Two pivots of a balancing arm each have a pair of needle bearings in one through bore. Something must keep the two bearings apart, so that neither can creep inward.

- Bore: 36.98 mm, straight through, with no shoulder.
- Gap between the bearings: 23 mm in both pivots.
- Bearings: 37 mm outside; only their outer rings may be touched.
- A hardened 25 mm pin turns inside and must never be rubbed.
- Pressed rings close the bore outside the bearings, so the only load is the push of fitting them.
- It is slid in by hand after the first bearing, and stays in grease.
- Two per machine, 200 a year.

A shoulder in the bore would do the same job, but then the bearing seats couldn't be bored in one pass. A loose distance ring keeps the bore plain.

It is 23 mm long with both ends faced, since the length is what matters. The outside is 36.8 mm, which slides into the 36.98 mm bore by hand. A 31 mm hole leaves a 2.9 mm wall: it stands on the bearings' outer rings and clears the pin by 3 mm all round, so it can't rub even if it sits off-centre.

The load is only that of pressing, so free-cutting steel is enough, turned from bar and zinc-plated. All edges are broken by 0.3 mm to keep burrs out of the needles.

CAD program (build123d, mm):

```python
"""Eye sleeve."""

from build123d import *

EDGE = 0.5  # usual edge break; this ring takes 0.3 instead
NEEDLE_D, NEEDLE_W, WRIST_NEEDLE_W = 37, 30, 17
THRUST_T = 1.5
THRUST_IN = 2.5
FORK_PLAY = 0.5
EYE_IN = THRUST_T + FORK_PLAY
PLAIN_FLANGE = (35, 1.5)
SLEEVE_BORE = 31
TUBE = 50
CHEEK_T = 16
HUB_HALF = TUBE / 2 + CHEEK_T + EYE_IN  # half the gap between the plates at another pivot
ELBOW_T = 10
MAIN_EYE_W = 2 * (THRUST_IN + NEEDLE_W)
ELBOW_HALF = MAIN_EYE_W / 2 + THRUST_T + FORK_PLAY / 2 + ELBOW_T  # half the width over a pair of plates at a third pivot
FORK_HALF = ELBOW_HALF + PLAIN_FLANGE[1] + FORK_PLAY / 2  # half the gap between the plates at this ring's first pivot
WRIST_HALF = FORK_HALF - NEEDLE_W + WRIST_NEEDLE_W  # the same at its second pivot, which has the 17 wide bearings
HUB_W, EYE_W, WRIST_EYE_W = (2 * (half - EYE_IN) for half in (HUB_HALF, FORK_HALF, WRIST_HALF))
SLEEVES = {name: width - 2 * (THRUST_IN + NEEDLE_W) for name, width in (("Beam sleeve", HUB_W), ("Eye sleeve", EYE_W))}


def turned(points):
    """Revolves (diameter, z) points about z."""
    with BuildSketch(Plane.XZ) as section:
        Polygon(*[(d / 2, z) for d, z in points], align=None)
    revolve(section.sketch, Axis.Z)


def ring_section(outside, bore, length, z=0, edge=EDGE):
    """A ring with all four edges broken."""
    top, e = z + length, edge
    return [(bore + 2 * e, z), (outside - 2 * e, z), (outside, z + e), (outside, top - e), (outside - 2 * e, top), (bore + 2 * e, top), (bore, top - e), (bore, z + e)]


def ring(outside, bore, length, z=0, edge=EDGE):
    with BuildPart() as part:
        turned(ring_section(outside, bore, length, z, edge))
    return part.part


name = "Eye sleeve"

result = ring(NEEDLE_D - 0.2, SLEEVE_BORE, SLEEVES[name], edge=0.3)
```
